Each end of a linear axis needs a fixed stop for the carriage's two rubber buffers. Datum: the rail's centreline, the seat it lies on, and the plane where the buffers first touch.

- Buffers: 10 mm across, 6 mm either side of the centreline, 20 mm above the seat. Together they push with up to 1,500 N and give by up to 5 mm.
- The guide block, 4 to 16 mm high, ends 15.5 mm before the plane at first touch.
- The rail ends 12 mm before the plane. Its seat runs on past the plane, with a shoulder 1 mm high along one edge, 7.5 mm from the centreline. The aluminium under it is 6 mm thick.
- A bracket stands 10 mm from the centreline on one side, 10 mm high.
- Free room: 8 mm behind the plane, 26 mm high.
- 3,600 a year are needed.

With 8 mm behind the buffers' plane there is no room for a screw there, so the block is an L whose toe lies under the buffers. The toe is 10 mm long, which leaves 0.5 mm to the guide block when the buffers are fully squeezed. It is 8 mm thick; an M5 cap head on it ends at 13, below the buffers' lower edge at 15.

The upright wall is 7.5 mm thick and 22 mm wide, to back both buffers. Below 11 mm it narrows to 15, so it passes the bracket and stands against the seat's shoulder, which keeps it from turning on its single screw.

The wall is weakest just above the toe: 1,500 N x 12 mm over 15 x 7.5² / 6 gives 128 MPa, about half the yield of 6061-T6. I mill it from bar, underside and neck first.

The part in CadQuery (millimetres):

```python
"""Stop block. Drawn about its screw, which holds the toe down below the buffers. Its neck passes the pulley bracket and stands against the rail's shoulder, which keeps it from turning."""

import cadquery as cq

CLEARANCE = {3: 3.4, 4: 4.5, 5: 5.5, 6: 6.6}
RAIL_W = 15
BLOCK_TOP = 16
CARRIAGE_T = 8
CARRIAGE_TOP = BLOCK_TOP + CARRIAGE_T
ARM_C = (4, 10)
BUFFER_D = 10
BUFFER_PITCH = 12
STOP_T, STOP_W, STOP_NECK_H, STOP_TOE_L, STOP_TOE_T = 7.5, BUFFER_PITCH + BUFFER_D, ARM_C[1] + 1, 10, 8

face = STOP_TOE_L / 2

toe = (
    cq.Workplane("XY")
    .box(STOP_TOE_L, RAIL_W, STOP_TOE_T, centered=(True, True, False))
    .faces(">Z")
    .workplane()
    .hole(CLEARANCE[5])
)
neck = cq.Workplane("XY", origin=(face, 0, 0)).box(
    STOP_T, RAIL_W, STOP_NECK_H, centered=(False, True, False)
)
head = cq.Workplane("XY", origin=(face, 0, STOP_NECK_H)).box(
    STOP_T, STOP_W, CARRIAGE_TOP - STOP_NECK_H, centered=(False, True, False)
)

result = toe.union(neck).union(head)
```
